The oven's fan motor hangs on an upright partition of 1.2 mm steel, its shaft level. We need the piece between them, one per oven, 2,000 a year. Datum: the shaft's axis and the partition's face.

- Partition: a 32.6 mm hole on the axis, and M4 nuts 35 mm either side and 62 mm above and below.
- Motor: 1.6 kg, 90 mm across, on four 10 mm legs with M4 threads at ±26 mm both ways. Its centre of mass is 45 mm from the legs' ends, which must stand 12 to 18 mm off the partition. The shaft is 12 mm.
- A stainless tube, 32 mm outside with a 2 mm wall, surrounds the shaft from here through the insulation to the chamber. Your part holds it.

Damp air at up to 250 °C fills that tube. As little as possible may escape round the shaft, since the electrics are next to it.

The motor's screws enter its legs from the partition's side, so their heads need room. A hat shape gives it: a raised plate 15 mm high with 13.5 mm free beneath, and a 22 mm foot above and below for the partition's screws.

The tube is welded to the plate's underside and passes back through the partition. The shaft's hole is only 13 mm, so the plate closes the tube to a 0.5 mm gap round the shaft. That is a restriction, not a seal.

Stainless steel 304 suits the damp heat and welds to the tube. It is 1.5 mm thick, laser cut, folded and passivated after welding. The motor's weight acts 60 mm from the partition and gives 0.94 Nm. If one section of the 100 mm wide plate took it all, less two screw holes, it would see under 30 MPa.

CAD program (CadQuery, mm):

```python
"""Motor bracket, drawn lying on the partition's face (Z = 0): Z runs along the shaft toward the motor, Y is up in the oven."""

import cadquery as cq

CLEAR = 4.5
BRACKET_T = 1.5
BRACKET_H = 15
BRACKET_W = 100
BRACKET_SCREWS = [(x, y) for x in (-35, 35) for y in (-62, 62)]
SHAFT_D = 12
MOTOR_SCREWS = [(x, y) for x in (-26, 26) for y in (-26, 26)]

y, top = BRACKET_W / 2, BRACKET_H - BRACKET_T


def at_bend(e):
    return abs(e.Center().y) < y + 2 * BRACKET_T + 1


def inside_bend(e):
    return BRACKET_T / 2 < e.Center().z < BRACKET_H - BRACKET_T / 2


# folded sheet: a raised top between two flanges
result = (
    cq.Workplane("YZ")
    .polyline([
        (-y - 22, 0), (-y, 0), (-y, top), (y, top), (y, 0), (y + 22, 0),
        (y + 22, BRACKET_T), (y + BRACKET_T, BRACKET_T), (y + BRACKET_T, BRACKET_H),
        (-y - BRACKET_T, BRACKET_H), (-y - BRACKET_T, BRACKET_T), (-y - 22, BRACKET_T),
    ])
    .close()
    .extrude(BRACKET_W / 2, both=True)
)
result = result.edges("|X").filter(lambda e: at_bend(e) and inside_bend(e)).fillet(BRACKET_T)
result = result.edges("|X").filter(lambda e: at_bend(e) and not inside_bend(e)).fillet(2 * BRACKET_T)

result = (
    result.faces(">Z").workplane(origin=(0, 0, BRACKET_H))
    .hole(SHAFT_D + 1)  # leaves 0.5 mm round the shaft, so that little vapour escapes from the tube
    .pushPoints(BRACKET_SCREWS + MOTOR_SCREWS)
    .hole(CLEAR)
)
```
